A 13.5 kg battery drops into a drone between two side rails, and a guide on each rail must steer it and bear its weight. Same part left and right, 400 a year.

Heights are above ground; x is from the battery's middle, y from the centre line. The rail's inner wall is at y = 180, with M5 threads at heights 560 and 612. Cables run along the rail at mid-height, 586, and need 36 mm of height and 25 mm of depth from its wall.

The battery's end face is at y = 150. It has an upright groove, 46 mm wide and 6 mm deep, open at the bottom. The groove's roof is a shallow gable that peaks at 682 when the battery is home, and falls 4 mm to each side.

On the left, a spring catch 22 mm wide is fixed by two small screws at x = ±5.5, height 624. It rises from there and must be able to bend toward the rail. Grit, rain, and many changes a day.

The battery slides here many times a day with grit about, so I want a material that slides dry and spares the battery's case: acetal. At 400 a year I mill it from bar; a mould wouldn't suit such a thick block anyway.

The guide is 45.4 mm wide in the 46 mm groove, with 0.3 mm of play on each side and at the groove's floor. Its top is the same gable as the groove's roof, so the battery rests there, about 66 N a side. The gable is too shallow to centre it: the slope is 4/23, or 0.17, and acetal's dry friction is 0.2 to 0.35. The guide's sides do that, to within 0.3 mm. The top's inner edge is bevelled to lead the battery in. So are its two side edges, 3 mm wide and 8 mm high: on square ones, a battery that comes down more than 0.3 mm off along x would land. With the bevels it may be up to 3.3 mm off. They leave 7.2 mm of gable on each side of the catch's pocket, about 4 mm deep under the battery, so its 66 N press with only 1.1 MPa.

Two M5 screws sit in deep counterbores with 10 mm of plastic under their heads, out of the battery's way. A 36 mm channel across the back lets the cables through. The front is recessed for the catch, with a deeper pocket above for it to bend into. The right-hand guide has that recess too, unused, which saves a second part.

The part in FreeCAD (millimetres):

```python
"""Battery guide."""

import math
import FreeCAD as App
import Part
from FreeCAD import Vector

frame_z, frame_slope = 554, 10.5  # middle of the rails; the nose is down
rail_in = 180  # half the clear width of the frame
BOTH = (-1, 1)


def tan(angle):
    return math.tan(math.radians(angle))


def oblong(x0, x1, y0, y1):
    return [(x0, y0), (x1, y0), (x1, y1), (x0, y1)]


def slab(corners, start, end, along, radius=0):
    """Extrudes an outline from start to end, with its corners rounded by radius. Its corners are (x, z) along Y, (y, z) along X."""
    if along == "X":
        way = Vector(1, 0, 0)
        points = [Vector(start, y, z) for y, z in corners]
    else:
        way = Vector(0, 1, 0)
        points = [Vector(x, start, z) for x, z in corners]
    solid = Part.Face(Part.makePolygon(points + points[:1])).extrude(way * (end - start))
    if radius:
        middle = (start + end) / 2
        solid = solid.makeFillet(radius, [e for e in solid.Edges if abs(e.CenterOfMass.dot(way) - middle) < 0.001])
    return solid


CLEAR = {3: 3.4, 4: 4.5, 5: 5.5, 6: 6.6, 8: 9}

battery_x, guide_screw_z = -172, 26


def rail_z(x):
    return frame_z - x * tan(frame_slope)


battery_half = 150
groove_half, groove_deep, guide_z = 23, 6, (523, 682)
guide_peak = 4
catch_z = 618
catch_half = 11
catch_foot = 13


def guide_side(half, foot):
    """A guide, or its groove in the battery, whose end rests on it."""
    return [(-half, foot), (half, foot), (half, guide_z[1] - guide_peak * half / groove_half), (0, guide_z[1]), (-half, guide_z[1] - guide_peak * half / groove_half)]


guide_in, guide_slot, guide_pocket, catch_floor = battery_half - groove_deep + 0.3, 18, rail_in - 6, battery_half - groove_deep + 4.5
catch_screws, guide_lead = [(s * catch_half / 2, catch_z + 6) for s in BOTH], (2.5, 8)
side_lead = 3, 8  # width and height of the bevels that lead the battery in along x

# start, diameter and depth of each hole along y
guide_holes = []
for s in BOTH:
    at = Vector(0, guide_in, rail_z(battery_x) + s * guide_screw_z)
    guide_holes += [(at, CLEAR[5], rail_in - guide_in), (at, 9.5, rail_in - guide_in - 10)]
guide_holes += [(Vector(x, catch_floor, z), 2.2, 10) for x, z in catch_screws]


def make_battery_guide():
    """It serves both sides."""
    half, middle = groove_half - 0.3, rail_z(battery_x)
    guide = slab(guide_side(half, guide_z[0]), guide_in, rail_in, "Y")
    guide = guide.cut(slab([(guide_in, guide_z[1] - guide_lead[1]), (guide_in + guide_lead[0], guide_z[1]), (guide_in, guide_z[1])], -half, half, "X"))
    x, z = guide_side(half - side_lead[0], guide_z[0])[2]  # where a side bevel meets the gable
    for s in BOTH:
        guide = guide.cut(slab([(s * half, z - side_lead[1]), (s * half, z + side_lead[1]), (s * (x - side_lead[0]), z + side_lead[1])], guide_in, rail_in, "Y"))
    guide = guide.cut(slab(oblong(154, rail_in + 9, middle - guide_slot, middle + guide_slot), -half, half, "X", 4.5))
    guide = guide.cut(slab(oblong(-catch_half - 1.5, catch_half + 1.5, catch_z - 2, guide_z[1] + 9), guide_in, catch_floor, "Y", 3.5))
    guide = guide.cut(slab(oblong(-catch_half - 1.5, catch_half + 1.5, catch_z + catch_foot + 2, guide_z[1] + 9), guide_in, guide_pocket, "Y", 4.5))
    guide = guide.cut(slab(oblong(-half + 5, half - 5, guide_z[0] + 5, middle - 36), guide_in, guide_pocket, "Y", 4.5))
    for at, d, depth in guide_holes:
        guide = guide.cut(Part.makeCylinder(d / 2, depth, at, Vector(0, 1, 0)))
    return guide.removeSplitter()


result = make_battery_guide()
Part.show(result)
```
